A robot's deck turns on a large toothed bearing, and this pinion drives it from a gearbox below. The difficulty is that the shaft ends too low.

Heights are from the gearbox shaft's shoulder. The shaft is 16 mm, 19.5 mm long, with a 5 mm key and an M6 thread in its end. An 18 mm washer and a low-headed screw hold the pinion down. The shaft stands in a 50 mm hole through a plate whose top is at 12 mm. The bearing's teeth run from 16 to 38 mm: module 2.5, 184 teeth, 20 degrees. The turning deck's underside is at 38 mm. Centre distance is 257.5 mm.

The deck needs up to 300 N m at peak, in both directions. It is fitted from above. Build 300 a year.

The bearing's teeth start only 3.5 mm below the shaft's end, so the pinion has to carry its teeth upward. A 30 mm hub stands on the shoulder inside the plate's hole, and the toothed part runs from 17 to 36 mm, 2 mm under the deck.

The bore is 20 mm long, half a millimetre more than the shaft, so the washer clamps the pinion and not the shaft. Above that a 22 mm recess holds washer and screw inside the pinion. About 13 mm of steel remains between recess and tooth root.

Centre distance gives 22 teeth, enough to avoid undercut. At 300 N m on the deck the tooth force is 300/0.23 = 1.3 kN, about 83 MPa in bending over 19 mm of face. I make it from C45, turned, hobbed and broached, then hardened and ground, as it reverses under load.

The model, in CadQuery:

```python
"""Turn pinion."""

import math
import cadquery as cq

LEAD_IN = 0.5
TURN_MODULE = 2.5
TURN_TEETH = 22
TURN_HUB, TURN_FACE, TURN_LENGTH = 30, 19, 36
BACKLASH = 0.2
GEAR_W = 20
SHAFT_D = 16


def polar(r, angle):
    return (r * math.cos(math.radians(angle)), r * math.sin(math.radians(angle)))


def turned(profile):
    """The solid of a closed profile of (radius, z)."""
    return cq.Workplane("XZ").polyline(profile).close().revolve(360, (0, 0, 0), (0, 1, 0))


def broken(corners):
    """A profile whose corners (radius, z, chamfer) are chamfered."""
    out = []
    for k, (r, z, *size) in enumerate(corners):
        near = [corners[k - 1][:2], corners[(k + 1) % len(corners)][:2]] if size else []
        out += [(r + (a - r) * size[0] / math.dist((a, b), (r, z)), z + (b - z) * size[0] / math.dist((a, b), (r, z))) for a, b in near] or [(r, z)]
    return out


def tooth_gap(module, count):
    """The gap between involute spur teeth of 20 degrees, with a tooth centred on +x."""
    pitch, base = module * count / 2, module * count / 2 * math.cos(math.radians(20))
    root, past = pitch - 1.25 * module, pitch + 1.1 * module
    middle = (base + past) / 2

    def unwound(r):
        return math.tan(math.acos(base / r)) - math.acos(base / r)

    def edge(r, way):
        half = (math.pi * module + BACKLASH) / 4 / pitch - unwound(pitch) + unwound(max(r, base))
        return polar(r, 180 / count + way * math.degrees(half))

    return (
        cq.Workplane("XY", origin=(0, 0, -1))
        .moveTo(*edge(past, -1))
        .threePointArc(edge(middle, -1), edge(base, -1))
        .lineTo(*edge(root, -1))
        .lineTo(*edge(root, 1))
        .lineTo(*edge(base, 1))
        .threePointArc(edge(middle, 1), edge(past, 1))
        .close()
        .extrude(50)
    )


def keyway(bore, width, depth):
    """A hub's keyway toward +x, DIN 6885."""
    return cq.Workplane("XY").box(bore / 2 + depth, width, 100, centered=(False, True, True))


TURN_TIP = TURN_MODULE * (TURN_TEETH + 2) / 2
TURN_PINION_PROFILE = broken([
    (SHAFT_D / 2, 0, LEAD_IN),
    (TURN_HUB / 2, 0, LEAD_IN),
    (TURN_HUB / 2, TURN_LENGTH - TURN_FACE),
    (TURN_TIP, TURN_LENGTH - TURN_FACE, LEAD_IN),
    (TURN_TIP, TURN_LENGTH, LEAD_IN),
    (11, TURN_LENGTH, LEAD_IN),
    (11, GEAR_W),
    (SHAFT_D / 2, GEAR_W),
])
PINION_KEYWAY = (SHAFT_D, 5, 2.3)

wheel = turned(TURN_PINION_PROFILE)
gap = tooth_gap(TURN_MODULE, TURN_TEETH)
for k in range(TURN_TEETH):
    wheel = wheel.cut(gap.rotate((0, 0, 0), (0, 0, 1), k * 360 / TURN_TEETH))

result = wheel.cut(keyway(*PINION_KEYWAY))
```
